The front end of a machine's side beam is cut at 14 degrees from upright. The beam is a rectangular steel tube 150 wide and 300 high, with 12 mm walls and 24 mm outer corner radii, so the sloping end face is 150 x 309. The end has to be closed for good against wood dust and damp. It carries no working load but may be knocked by a sheet or a truck. Make 120 a year.

Nothing has to come out through this end later, so a welded plate is simpler than a plug or a screwed cover. I laser cut it from S235, like the beam, so it welds and paints the same way.

The plate is 142 x 300. On the sloping face that leaves 4 mm at the sides and about 4.6 mm at top and bottom, a continuous step for a fillet weld. The corners have a 20 mm radius, which is the tube's 24 less the same 4 mm, so the step stays even round the bend.

At 6 mm thick it stands up to knocks, and the heat of the weld does not burn through it.

CAD program (FreeCAD, mm):

```python
"""Side beam cap."""

import FreeCAD as App
import Part
from FreeCAD import Vector

SIDE_W = 150
SIDE_H = 300
CAP_T = 6

width = SIDE_W - 8
piece = Part.makeBox(CAP_T, width, SIDE_H, Vector(-CAP_T, -width / 2, -SIDE_H / 2))

# Round the four corners, along x
piece = piece.makeFillet(20, [e for e in piece.Edges if e.BoundBox.XLength > CAP_T / 2])

result = piece
Part.show(result)
```
